A robot's head turns on a hollow neck shaft that runs in two ball bearings of 25 x 37 x 7 mm, whose inner rings are pressed on the shaft; this part holds both bearings in the neck deck. The deck is 4 mm thick, with a 44.2 mm hole and three M3 threads on a 51 mm circle at 30°, 150° and 270°. Above it a turning plate passes 12 mm over the deck, and screwdriver holes keep everything on top within a 63 mm circle. Someone may push the top of the head with 50 N, about 250 mm above the bearings' middle, while the head pans at up to 60°/s; 500 a year.

The two seats must share an axis, so I put both in one turned piece of aluminium 6061 rather than in two plates.

The push tips the shaft, and bearing distance decides the load. At 28 mm overall the bearings' centres are 21 mm apart, so the upper one sees about 50 × 260 / 21 = 620 N, far below what this size bears at rest.

A 60 mm flange, 5 mm thick, lies on the deck inside the 63 mm circle, and a 44 mm spigot drops through the hole and centres the part. Most of the length hangs below, clear of the turning plate. The seats are 37.03 mm, so the outer rings slide in by hand while the inner ones are pressed; a 33.5 mm bore between leaves a shoulder for each. Spigot and lower seat are turned first, then the piece is gripped by its spigot for the upper seat. Three 3.4 mm holes take the screws.

The part in OpenSCAD (millimetres):

```openscad
// Pan housing, drawn the way up it is fitted: z = 0 is the spigot's lower end, and the deck's top lies at z = 23.

$fn = 180;
eps = 0.01;

BEARING_6805 = [25, 37, 7];
SEAT_SLIDE = 0.03;
PAN_HOUSING_H = 28;
PAN_FLANGE_D = 60;
PAN_FLANGE_T = 5;
PAN_PCD = 51;
CLEAR_M3 = 3.4;  // ISO 273 medium

PAN_SCREWS = [30, 150, 270];

// A piece from its half section, as [diameter, height].
module turned(profile) {
    rotate_extrude()
        polygon([for (p = profile) [p[0] / 2, p[1]]]);
}

function pan_housing_profile() =
    let (
        seat = BEARING_6805[1] + SEAT_SLIDE,
        width = BEARING_6805[2],
        h = PAN_HOUSING_H,
        flange = PAN_HOUSING_H - PAN_FLANGE_T,
        d = PAN_FLANGE_D
    )
    [
        [seat + 0.8, 0],
        [43, 0], [44, 0.5], [44, flange], [d, flange], [d, h - 0.5], [d - 1, h],
        [seat + 0.8, h], [seat, h - 0.4], [seat, h - width], [33.5, h - width],
        [33.5, width], [seat, width], [seat, 0.4]
    ];

module pan_housing() {
    difference() {
        turned(pan_housing_profile());
        for (a = PAN_SCREWS)
            rotate([0, 0, a])
                translate([PAN_PCD / 2, 0, PAN_HOUSING_H - PAN_FLANGE_T - eps])
                    cylinder(d = CLEAR_M3, h = PAN_FLANGE_T + 2 * eps);
    }
}

pan_housing();
```
